Close the rear of a welded steel riser that carries an overhanging robot beam on a moulding machine. The riser has two upright side plates, each 8 mm thick, with 104 mm between their inner faces. They stand on a foot plate, and a top plate lies on them 392 mm higher. Your piece fills the rear opening, its outer face flush with the side plates' rear edges.

The beam overhangs to the front, so the rear is pulled upward. Taken by this piece alone, the pull is about 6 kN at worst. The arm also twists the riser as it reaches out sideways. Nothing is mounted on the rear face, and no cable passes through it. The riser is painted as a whole and works in oily hall air. We need 30 a year.

The opening settles the outline: 104 x 392 mm. What is left to choose is thickness, material and whether the wall needs any features.

I take S235, which welds to the rest of the riser without special care, and make it 8 mm thick like the side plates, so it can be cut from the same sheet. The full 6 kN over 104 x 8 mm is only 7 MPa, so strength doesn't ask for more.

It stays a full wall with no openings. With two cross bars instead, the side plates would carry the pull, but the riser would be open at the back and much softer in twist. Welded along both sides and to the foot, the strip closes the box.

A laser-cut blank with square corners is enough. There is nothing to bend, drill or machine, and the paint comes with the finished riser.

CAD program (CadQuery, mm):

```python
"""Riser back."""

import cadquery as cq

RISER_W = 120
RISER_H = 392
RISER_WALL = 8

result = cq.Workplane("XY").box(
    RISER_W - 2 * RISER_WALL, RISER_WALL, RISER_H, centered=(True, False, False)
).translate((0, -RISER_WALL, 0))
```
